A robot arm's cast foot, 307 × 333 mm, bolts to the top of a welded steel pedestal, and this plate is the seat between them; 40 are needed a year. From the centre of the seat, the foot has four M16 screws at (±130, ±130) and 10 mm dowels at (140, −100) and (−140, 100), and it brings up to 2,050 N m of tipping and 900 N m about the vertical, or 2,300 in a crash. The plate fits between two upright plates whose inner faces lie at y ±188 and whose sloping edges meet the seat's level at x ±165, and it rests on four legs, leaning 40 × 80 mm tubes with 5 mm walls, whose tops reach from x ±130 to ±173 and from y ±108 to ±188. Behind the foot the casting reaches on over the top of the upright at y +188, level with the foot's underside. The arm must stand on a flat face although the pedestal is welded.

Welding will warp any seat made beforehand, so the order of work matters most. The blank is laser cut from 25 mm S235 and welded in. Then its face is ground flat, and the holes are tapped and reamed. A fixed 24.8 mm would leave only 0.2 mm to grind, less than the welding may warp the plate or the mill may roll it thin. So the drawing allows anything from 24.8 down to 23 mm, which is as deep as the screws reach, and the face is ground until all of it is clean. The uprights' top edges are ground with it, since the casting reaches over one of them. The arm may then stand up to 1.8 mm lower.

The uprights and their slope give the outline, 330 × 376 mm. Tipping about the foot's far edge, 283 mm from the loaded pair of screws, pulls each with 2,050 / 0.283 / 2 = 3.6 kN. The thickness gives M16 one and a half diameters of thread, or 1.4 at 23 mm, so plain tapped holes do and no nuts are needed below. But each hole comes out on the inner wall of a leg, where drill and tap would run into the wall and its weld. So the legs' designer is asked for a notch in that wall's top edge, 20 mm wide and 15 mm deep, centred at y ±130 and cut before welding, and the weld leaves it open. The legs' outer walls stand 2.4 mm outside the plate's edge. Their weld fills that gap, but stays inside the line of the legs' outer faces, since the pedestal's side panels lie on these and reach up past the joint.

The dowels lie 344 mm apart across the diagonal. Even if the clamped faces slipped in a crash, each would carry 2,300 / 0.344 = 6.7 kN, or 85 MPa of shear. Each lies 32 mm from the nearest screw, centre to centre. But its hole comes out only 3 mm from the side of a leg, where drill and reamer would run into the weld. So the weld along that side leaves 20 mm open, centred on the dowel. The program has the plate at its thickest and draws no welds, so the pedestal's welding drawing states where they stop and which gap they fill.

The part in build123d (millimetres):

```python
"""Top plate. The origin is at the centre of its underside; the seat is the face at z = 24.8."""

import math
from collections import namedtuple
from build123d import *

PITCH = {2.5: 0.45, 3: 0.5, 4: 0.7, 5: 0.8, 6: 1, 6.35: 1.27, 8: 1.25, 10: 1.5, 12: 1.75, 16: 2}
DRILL_POINT, REAM_STOCK, BLIND = 140, 0.25, ("tap", "blind", "ream blind")
Holes = namedtuple("Holes", "mouths out d depth kind head pitch")
Seat = namedtuple("Seat", "plane size depth void fit lead")


def four(x, y, about=(0, 0)):
    return [(about[0] + i * x, about[1] + j * y) for i in (-1, 1) for j in (-1, 1)]


def holes(plane, points, d, mouth, end, kind="through", head=None, pitch=None):
    """Holes square to the plane, from the level mouth to the level end. kind: through, blind, ream, ream blind, tap or tap through. head: a counterbore (d, depth) or a countersink (d, 0)."""
    return Holes([plane.from_local_coords((x, y, mouth)) for x, y in points], plane.z_dir * math.copysign(1, mouth - end), d, abs(mouth - end), kind, head, (pitch or PITCH[d]) if "tap" in kind else 0)


FLAT = Plane.XY
TOP = 640  # the pedestal's top
DECK_Z = 140
HALF_W = 365
SLOPE = 0.4
FRAME_Y = 188
TOP_T = 24.8  # at most: the seat is ground until it is clean, and 23 is the least
TOP_HALF = HALF_W - SLOPE * (TOP - DECK_Z)
FOOT_BOLTS = four(130, 130)
BASE_PIN, BASE_PINS = 10, [(140, -100), (-140, 100)]
TOP_PLATE_THREADS = holes(FLAT, FOOT_BOLTS, 16, TOP_T, 0, "tap through")  # each comes out on a leg's inner wall, which needs a notch there before welding
TOP_PLATE_PIN_HOLES = holes(FLAT, BASE_PINS, BASE_PIN, TOP_T, 0, "ream")


def outline(points):
    """A face through the corners (x, y), or (x, y, radius) where one is rounded."""
    edges, spots = [], []
    for before, (x, y, *r), after in zip([points[-1], *points], points, [*points[1:], points[0]]):
        here = Vector(x, y)
        a, b = (Vector(*before[:2]) - here).normalized(), (Vector(*after[:2]) - here).normalized()
        half = math.radians(a.get_angle(b)) / 2
        back = r[0] / math.tan(half) if r else 0
        spots.append((here + a * back, here + (a + b).normalized() * (r[0] / math.sin(half) - r[0]) if r else None, here + b * back))
    for (start, middle, end), following in zip(spots, [*spots[1:], spots[0]]):
        if middle is not None:
            edges.append(Edge.make_three_point_arc(start, middle, end))
        if (following[0] - end).length > 1e-6:
            edges.append(Edge.make_line(end, following[0]))
    face = Face(Wire(edges))
    return face if face.normal_at().Z > 0 else -face


def oblong(w, h, r=0, at=(0, 0)):
    return outline([(at[0] + i * w / 2, at[1] + j * h / 2, *[r] * bool(r)) for i, j in ((-1, -1), (1, -1), (1, 1), (-1, 1))])


def chamfered(profile):
    """The corners of a turned profile; (r, z, c) is cut back by c."""
    points = []
    for before, (r, z, *c), after in zip([profile[-1], *profile], profile, [*profile[1:], profile[0]]):
        for other in (before, after) if c else ((r + 1, z),):
            part = sum(c) / math.dist(other[:2], (r, z))
            points.append((r + (other[0] - r) * part, z + (other[1] - z) * part))
    return points


def lathe(profile, plane=FLAT):
    """A solid of revolution about the plane's z."""
    return plane * Solid.revolve(Face(Wire.make_polygon([(r, 0, z) for r, z in chamfered(profile)])), 360, Axis.Z)


def prism(face, z0, z1, plane=FLAT):
    return plane.offset(z0) * Solid.extrude(face, (0, 0, z1 - z0))


def drilled_depth(h):
    return h.depth + {"tap": 2 * h.pitch, "ream blind": 1}.get(h.kind, 0)


def cutters(feature):
    if isinstance(feature, Seat):
        plane, size, depth, _, fit, lead = feature
        if isinstance(size, tuple):
            return [prism(oblong(*size), 0, depth, plane)]
        r = size / 2
        wall = [(r, fit - lead), (r + lead, fit), *[(r + lead, depth)] * (depth > fit)] if fit else [(r, depth)]
        return [lathe([(0, 0), (r, 0), *wall, (0, depth)], plane)]
    h = feature
    r, deep = h.d / 2, drilled_depth(h)
    core = r - {"tap": h.pitch, "ream blind": REAM_STOCK}.get(h.kind, 0) / 2
    point = core / math.tan(math.radians(DRILL_POINT / 2)) * (h.kind in BLIND)
    top = [(r, 0)] if not h.head else [(h.head[0] / 2, 0), (h.head[0] / 2, -h.head[1]), (r, -h.head[1])] if h.head[1] else [(h.head[0] / 2, 0), (r, r - h.head[0] / 2)]
    tool = lathe([(0, 0), *top, (r, -h.depth), *[(core, -h.depth), (core, -deep)] * (core < r), (0, -deep - point)])
    return [Plane(p, z_dir=h.out) * tool for p in h.mouths]


def machine(*features):
    """Cuts seats and holes, or lists of them, out of the part that is being built."""
    for group in features:
        for feature in group if isinstance(group, list) else [group]:
            add(cutters(feature), mode=Mode.SUBTRACT)


with BuildPart() as plate:
    with BuildSketch():
        Rectangle(2 * TOP_HALF, 2 * FRAME_Y)
    extrude(amount=TOP_T)
    machine(TOP_PLATE_THREADS, TOP_PLATE_PIN_HOLES)

result = plate.part
```
